- Forms the journal on which a leg brace's link tilts by 5 degrees against its thigh cuff, and clamps the bearing's inner ring to the cuff.
- Datum: the bearing's outer face, with depth measured into the cuff.
- Bearing: 12 × 21 × 5, from 0 to 5 mm deep. Its inner ring is about 14.9 mm across and rests on a boss of the cuff at 5 mm.
- Below the boss's face the cuff has a 12.1 mm pocket, 8.8 mm deep from the datum, in printed nylon. An M4 thread starts at its floor.
- An M4 countersunk screw holds the assembly; its head should lie flush.
- Side load about 600 N at most, by estimate. Small, slow movements, with sweat and dust.
- The bearing's outer ring must turn freely.
- Four a year.

The screw's clamp must end in the bearing's inner ring, not in the pocket's floor. So the sleeve reaches 8.5 mm below its flange where the pocket is 8.8 mm deep. The 0.3 mm left over makes the flange press the ring onto the boss.

The body is 12 mm across, to suit the bearing's bore, with a 0.3 mm chamfer to lead it in. Past the bearing it stands 3.5 mm in the nylon, 3.2 of it at full diameter, which at 600 N bears 600 / (12 × 3.2) = 16 MPa on average. The clamped face of the boss resists the tilting. The flange is 13.5 mm across and 1.5 mm thick, so it stays within the inner ring and can't drag on the outer one.

A 4.5 mm hole with a 90 degree countersink takes the screw flush. I turn it from 6061 bar, part it off, face and countersink it, then anodise it against sweat with the seat masked.

The part in CadQuery (millimetres):

```python
"""Pivot sleeve. The datum, the bearing's outer face, lies at z = 19.5; depth into the cuff runs toward -z."""

import cadquery as cq

CLEARANCE = {2.5: 2.9, 3: 3.4, 4: 4.5}
CSK = 2.24  # ISO 10642 head over thread diameter
BEARINGS = {"623": (3, 10, 4), "624": (4, 13, 5), "685": (5, 11, 5), "695": (5, 13, 4), "6801": (12, 21, 5), "6804": (20, 32, 7)}
LEAD_IN = 0.3
LINK_Z = (13.5, 19.5)
SLEEVE_D, SLEEVE_FOOT = 14.5, 11


def lead_in(r, z, along, out=1):
    """A chamfered corner at (r, z): first the point on the face, then the one on the round; along is the way into the piece."""
    return [(r + out * LEAD_IN, z), (r, z + along * LEAD_IN)]


def bored(outside, d):
    return [*outside, (d / 2, outside[-1][1]), (d / 2, outside[0][1])]


SLEEVE_TOP = LINK_Z[1] + 1.5
SLEEVE_OUTSIDE = [*lead_in(BEARINGS["6801"][0] / 2, SLEEVE_FOOT, 1, -1), (BEARINGS["6801"][0] / 2, LINK_Z[1]),
    (SLEEVE_D / 2 - 0.5, LINK_Z[1]), (SLEEVE_D / 2 - 0.5, SLEEVE_TOP)]


def make_pivot_sleeve():
    return (
        cq.Workplane("XZ")
        .polyline(bored(SLEEVE_OUTSIDE, 0))
        .close()
        .revolve(360, (0, 0), (0, 1))
        .faces(">Z")
        .workplane(origin=(0, 0, SLEEVE_TOP))
        .cskHole(CLEARANCE[4], CSK * 4, 90)
    )


result = make_pivot_sleeve()
```
